Design the plate that carries the operating devices in the rear wall of a battery-driven base. From left to right it holds a charge socket, a fuse, a main breaker, a key switch and an emergency stop. Each has an M22 barrel, a 29 mm front flange and a 26 mm hexagon nut behind; the stop's button is 40 mm across. The wall is 84 mm high, with a window 204 x 41 mm and four M5 threads on 228 x 36 mm, both centred on the same point. The stop may be struck with 100 N. Use is indoors, and the yearly need is 30.

Five devices and four screws on a flat wall ask for no more than a flat plate. I laser-cut it from 2 mm DC01, tumble it to break the edges and powder-coat it.

At 244 x 56 mm with 4 mm corners it covers the window by 20 mm at each end and 7.5 mm above and below. The device holes are 22.5 mm. The first four stand 38 mm apart, which leaves 9 mm between flanges; the stop is 44 mm from the key, because its button is wider. All the nuts stay inside the window, so the devices can be fitted on the bench and the panel offered up complete.

A 100 N blow over the 41 mm window height, carried by a 40 mm strip less its hole, gives about 90 MPa. The four 5.5 mm screw holes allow for the wall's tolerance.

The model, in build123d:

```python
"""Panel."""

from build123d import *

SHEET_T = 2
PANEL = (244, 56)
PANEL_SCREWS = (228, 36)
PANEL_HOLE = 22.5
PANEL_UNITS = {"charge": -80, "fuse": -42, "breaker": -4, "key": 34, "stop": 78}
CLEAR = {3: 3.4, 4: 4.5, 5: 5.5, 6: 6.6, 8: 9, 10: 11, 12: 13.5}


def grid(size, centre=(0, 0)):
    return [(centre[0] + i * size[0] / 2, centre[1] + j * size[1] / 2) for i in (-1, 1) for j in (-1, 1)]


with BuildPart() as panel:
    with BuildSketch():
        RectangleRounded(*PANEL, 4)
        with Locations(*[(x, 0) for x in PANEL_UNITS.values()]):
            Circle(PANEL_HOLE / 2, mode=Mode.SUBTRACT)
        with Locations(*grid(PANEL_SCREWS)):
            Circle(CLEAR[5] / 2, mode=Mode.SUBTRACT)
    extrude(amount=SHEET_T)

result = panel.part
```
